- Links an earthed drive rod below to a live steel socket above, in a 12 kV breaker.
- Datum: the rod's shoulder, on the axis. The socket's collar, 34 mm across, sits 120 mm above it.
- The rod ends in a grooved tail, 12 mm across and 24 mm long.
- The socket's body is 28 mm across and reaches 41 mm down from its collar, with one groove in the last 24 mm.
- Pull: up to 4,500 N at each trip. Push: 1,640 N when closed.
- Voltage: 42 kV for a minute, 75 kV impulse.
- Moves 11.5 mm along its axis, 25,000 times, in dusty indoor air.
- At least 80 mm clear diameter around it.
- Quantity: 3,600 a year.

Both metal ends must be locked into the insulation without air gaps, so epoxy is gelled under pressure round them. It fills the grooves, which then carry the pull.

Between the inserts 120 − 24 − 41 = 55 mm of resin remain, or 1.4 kV/mm at the impulse. The shank tapers from 25 mm to 23.5 mm at the foot. Round the rod's tail it keeps about 334 mm², so a trip gives 4,500 / 334 = 13 MPa.

A straight rod would have only 120 mm of surface, all open to dust. I widen the head to 39 mm, which leaves about 5 mm of resin over the socket, and let it hang down as a skirt 3 mm thick and 31 mm deep. The surface path grows to about 195 mm, and the part inside the bell stays cleaner.

The mould parts along the axis. A sleeve forms the skirt's inside, so shank and skirt both have draft.

CAD program (CadQuery, mm):

```python
"""Drive insulator. Its skirt hangs round the shank like a bell and keeps a stretch of the creepage path free of dust."""

import cadquery as cq

STEM_END = 280
SEAT_T = 3
CONTACT_SPRING = dict(wire=5.3, outer=30, active_coils=3.5, free_length=47.3, fitted_length=40)  # 1,110 N open, 1,640 N closed
SPRING_Z = STEM_END - SEAT_T - CONTACT_SPRING["fitted_length"]
PLUG_T = 6
SOCKET_TOP = SPRING_Z - PLUG_T
SOCKET_D = 28
SOCKET_H = 6
SOCKET_SUNK = 17
INSULATOR_Z, INSULATOR_TOP, INSULATOR_D, INSULATOR_FOOT, SKIRT_D, SKIRT_Z = 105, SOCKET_TOP - SOCKET_H, 25, 23.5, 39, 40
SKIRT_T, SKIRT_DEPTH = 3, 31
TAIL_L, ROD_TAIL_D, ROD_GROOVES, SOCKET_GROOVES = 24, 12, (2, 10), (10,)  # the inserts' grooved ends in the resin


def outline(corners):
    """A polygon of corners (u, v) or (u, v, radius)."""
    points = [corner[:2] for corner in corners]
    sketch = cq.Sketch().polygon([*points, points[0]])
    for u, v, *radius in corners:
        if radius:
            sketch = sketch.vertices(cq.selectors.NearestToPointSelector((u, v, 0))).fillet(radius[0]).reset()
    return sketch


def profile(*corners):
    """Half the section of a round piece, as (r, z)."""
    return cq.Workplane("XZ").placeSketch(outline(corners))


def insert_tail(d, grooves, z, way):
    """The grooved end by which an insert holds in the resin."""
    r = d / 2
    waists = [corner for v in grooves for corner in ((r, v), (r - 2, v + 2), (r - 2, v + 5), (r, v + 7))]
    steps = [(0, 0), (r, 0), *waists, (r, TAIL_L, 4), (0, TAIL_L)]
    half = profile(*[(u, z + way * v, *radius) for u, v, *radius in steps])
    return half.revolve(360, (0, 0, 0), (0, 1, 0))


length, rim, crotch = INSULATOR_TOP - INSULATOR_Z, SKIRT_D / 2, SKIRT_Z + SKIRT_DEPTH
socket = cq.Workplane("XY", origin=(0, 0, length)).circle(SOCKET_D / 2).extrude(-SOCKET_SUNK)

insulator = (
    profile((0, 0), (INSULATOR_FOOT / 2, 0, 1.5), (INSULATOR_D / 2, crotch, 1.7), (rim - SKIRT_T - 0.4, crotch, 1.7), (rim - SKIRT_T, SKIRT_Z, 1.2),
            (rim, SKIRT_Z, 1.2), (rim - 0.5, length, 1.5), (0, length))
    .revolve(360, (0, 0, 0), (0, 1, 0))
    .cut(insert_tail(ROD_TAIL_D, ROD_GROOVES, 0, 1))
    .cut(socket)
    .cut(insert_tail(SOCKET_D, SOCKET_GROOVES, length - SOCKET_SUNK, -1))
)

result = insulator
```
